This shaft carries the spinning bell of a drone's motor in two ball bearings and centres the propeller on it. From the lower bearing's bottom face, the 8 mm bearings lie at 0 to 6 mm and 21 to 27, with a loose spacer between them; the aluminium bell's 8.00 mm bore runs from 27 to 39.5, and the propeller hub above has a 12 mm bore. An M4 screw with a washer must clamp bearings and spacer against the bell from below. Lift is 98 N at 5,700 rpm, the motor is open to damp air, and 400 shafts are required a year; drive torque goes from bell to hub without passing through the shaft.

Since no drive torque passes through it, the shaft is there for alignment, lift and clamping. It is turned from 420 stainless, hardened, ground and passivated, because damp air reaches it and the fits are fine.

The journals are 7.992 mm, so the shaft slides through both bearings by hand. Above 27.5 mm it grows to 8.03 mm and presses into the bell. A head 11.96 mm across and 2 high lies on top of the bell. It keeps lift from drawing the bell off, and its rim centres the propeller hub.

The lower end stops 0.3 mm inside the bearing. The washer therefore bears on the inner ring and not on the shaft, and the M4 screw clamps the whole stack between washer and head. The thread is 9 mm deep and leaves 2 mm of wall round it.

The part in CadQuery (millimetres):

```python
"""Motor shaft. The lower bearing's bottom face lies at z = 8, and the head is at the top."""

import cadquery as cq

PITCH = {2: 0.4, 2.5: 0.45, 3: 0.5, 4: 0.7, 5: 0.8, 6: 1}
RUN_OUT = 2
BELL_TOP = 47.5
STATOR_Z = 17
STATOR_H = 18
SHAFT_D, SHAFT_PRESS, JOURNAL_PLAY, SHAFT_HEAD, SHAFT_THREAD, SHAFT_SHORT = 8, 0.03, 0.008, (12, 2), 9, 0.3
BEARING_Z = (8, 29)


def tap(body, d, z, depth):
    """A blind thread upward from height z, and the core hole beyond it."""
    start = cq.Workplane("XY", origin=(0, 0, z))
    thread = start.circle(d / 2).extrude(depth)
    core = start.circle((d - PITCH[d]) / 2).extrude(depth + RUN_OUT)
    return body.cut(thread).cut(core)


STATOR_TOP, SHAFT_END = STATOR_Z + STATOR_H, BEARING_Z[0] + SHAFT_SHORT


def shaft_profile():
    r, press, head, top = (SHAFT_D - JOURNAL_PLAY) / 2, (SHAFT_D + SHAFT_PRESS) / 2, SHAFT_HEAD[0] / 2 - 0.02, BELL_TOP + SHAFT_HEAD[1]
    return [(0, SHAFT_END), (r - 0.4, SHAFT_END), (r, SHAFT_END + 0.4), (r, STATOR_TOP), (press, STATOR_TOP + 0.5), (press, BELL_TOP), (head, BELL_TOP), (head, top - 0.4), (head - 0.4, top), (0, top)]


shaft = cq.Workplane("XZ").polyline(shaft_profile()).close().revolve(360, (0, 0, 0), (0, 1, 0))

result = tap(shaft, 4, SHAFT_END, SHAFT_THREAD)
```
